A small holder is needed for the zeroing cartridge on three joints of a welding robot, 1,200 a year in all. The cartridge has an M10 × 1 stud 8 mm long under a 17 mm collar; taking the collar's seat and the stud's axis as datum, its pin reaches 12 mm down, and the neighbouring link sweeps past 14 mm down on two of the joints and 13 mm down on the third, in the wrist. The arm offers a flat face parallel to the axis and 11 mm from it, with two M4 threads 9 mm to either side of the axis and 8.5 mm below the seat; the only load is a hand-held probe, but the position must not shift.

Position matters here and load hardly does, so a plain block milled from 6061 bar in two set-ups is enough. It measures 28 × 22 × 12 mm.

The 12 mm height ends level with the pin's tip and leaves 2 mm to the moving link, or 1 mm in the wrist. The 22 mm depth puts the axis 11 mm from the mounting face and carries the whole 17 mm collar. The threaded hole runs right through, with 9 mm of thread for the 8 mm stud. Two 4.5 mm holes cross the full depth beside it, so long M4 screws clamp the block from its free side; 1.75 mm of wall remains between each hole and the thread. At 28 mm wide the block carries both 7 mm screw heads completely.

The part in CadQuery (millimetres):

```python
"""Gauge block. Carries the zeroing cartridge of A2, A3 or A5."""

import cadquery as cq

CLEAR = {3: 3.4, 4: 4.5, 5: 5.5, 6: 6.6, 8: 9, 10: 11, 16: 18}
GAUGE_TIP = 12
GAUGE_W, GAUGE_HALF, GAUGE_SCREWS = 28, 11, [(x, -8.5) for x in (-9, 9)]  # block of a cartridge


def gauge_hole(body):
    """M10 x 1 for a zeroing cartridge."""
    return body.faces(">Z").workplane(origin=(0, 0, 0)).cboreHole(9, 10, 9)


def gauge_screws(y):
    return (
        cq.Workplane("XZ", origin=(0, y, 0))
        .pushPoints(GAUGE_SCREWS)
        .circle(CLEAR[4] / 2)
        .extrude(2 * GAUGE_HALF)
    )


holder = (
    cq.Workplane("XY", origin=(0, 0, -GAUGE_TIP))
    .box(GAUGE_W, 2 * GAUGE_HALF, GAUGE_TIP, centered=(True, True, False))
    .edges("|Z")
    .fillet(1)
)
holder = gauge_hole(holder).cut(gauge_screws(GAUGE_HALF))

result = holder
```
